Behind the wearer's back, a walking exoskeleton has a horizontal sleeve of 25.4 mm diameter that joins its two hips. This part ties the sleeve to the lumbar belt and carries the cable junction box. Positions are from the sleeve's centreline and the machine's mid-plane.

- Two sleeve clamps lie against its rear face, each with M5 threads 18 mm above and below the centreline, 14 mm either side of the middle.
- Belt and lumbar shell, 5.5 mm together, lie flat on its front. They are held by M4x10 screws 38 mm either side, at heights 29 and 79 mm.
- The box, with a 2 mm wall, is held from behind by M4x6 screws 38 mm either side, at heights 44 and 66 mm.
- A tug of 100 N on the tether pulls the clamps rearward, 18 mm below the centreline.
- Five are needed a year, for dry indoor use.

The fixings form a Y: four clamp screws close together low down, and two columns of M4 screws 76 mm apart above. I follow that shape in 6.35 mm 6061-T6, with a 46 mm stem and two 16 mm arms centred on the M4 columns.

The outline is flat, so it is laser-cut, then drilled, countersunk and tapped. The clamp screws sink into the front face, because the shell has to lie flat there. The M4 holes are tapped in the plate itself; the belt screws get 4.5 mm of thread and the box screws 4 mm, so no loose nuts sit behind the belt.

The tug acts 47 mm below the first belt screws, which makes 4.7 N m. Even if all of it bent the 35 mm of stem left beside the 32 × 11 mm slot, the stress would be 4,700 / 235 = 20 MPa. The slot can therefore stay as a weight saving.

The part in OpenSCAD (millimetres):

```openscad
/*
Back plate. A Y: its stem is clamped to the sleeve, its arms carry the belt and the junction box.

Y points up, with the sleeve's centreline at Y = 107; X = 0 is the mid-plane. The rear face is at Z = 0, the front face at Z = 6.35.
*/

$fn = 96;
eps = 0.01;

CLEAR = [[2.5, 2.9], [3, 3.4], [4, 4.5], [5, 5.5], [6, 6.6]];
SINK = 2.24;  // head of an ISO 10642 screw, in diameters
BLOCK_BOLT_Z = 107;
BACK_PLATE_T = 6.35;
BRIDGE_CLAMP_X = 14;
BRIDGE_SCREW_Z = 18;
BACK_PLATE_HALF = [[23, 81], [23, 119], [46, 129], [46, 194], [30, 194], [30, 146], [0, 132]];
CORNER_R = 6;
SLOT_LENGTH = 32;
SLOT_WIDTH = 11;
LUMBAR_SCREWS = [for (z = [136, 186], x = [-38, 38]) [x, z]];
BOX_Z = 186;
BOX_SCREWS = [for (y = [13, 35], x = [-38, 38]) [x, y]];
BRIDGE_SCREWS = [
    for (x = [-BRIDGE_CLAMP_X, BRIDGE_CLAMP_X], z = [-BRIDGE_SCREW_Z, BRIDGE_SCREW_Z])
        [x, BLOCK_BOLT_Z + z]
];

// A symmetric outline from its right half, given from the bottom up.
function mirrored(half) = concat(
    half,
    [for (i = [len(half) - 1 : -1 : 0]) if (half[i][0] != 0) [-half[i][0], half[i][1]]]
);

module drill(points, d, depth, lead_in = 0) {
    for (p = points)
        translate([p[0], p[1], BACK_PLATE_T]) {
            translate([0, 0, -depth - eps])
                cylinder(d = d, h = depth + 2 * eps);
            if (lead_in > 0)
                translate([0, 0, -lead_in])
                    cylinder(r1 = d / 2, r2 = d / 2 + lead_in + eps, h = lead_in + eps);
        }
}

module countersink(points, d, depth) {
    clear = lookup(d, CLEAR);
    drill(points, clear, depth, (SINK * d - clear) / 2);
}

module outline() {
    difference() {
        // Rounds the outer and the inner corners alike.
        offset(r = -CORNER_R)
            offset(r = 2 * CORNER_R)
                offset(delta = -CORNER_R)
                    polygon(mirrored(BACK_PLATE_HALF));
        translate([0, BLOCK_BOLT_Z - 5])
            hull()
                for (side = [-1, 1])
                    translate([0, side * (SLOT_LENGTH - SLOT_WIDTH) / 2])
                        circle(d = SLOT_WIDTH);
    }
}

difference() {
    linear_extrude(height = BACK_PLATE_T)
        outline();
    countersink(BRIDGE_SCREWS, 5, BACK_PLATE_T);
    drill(
        concat(LUMBAR_SCREWS, [for (p = BOX_SCREWS) [p[0], BOX_Z - p[1]]]),
        lookup(4, CLEAR) - 0.5,
        BACK_PLATE_T
    );
}
```
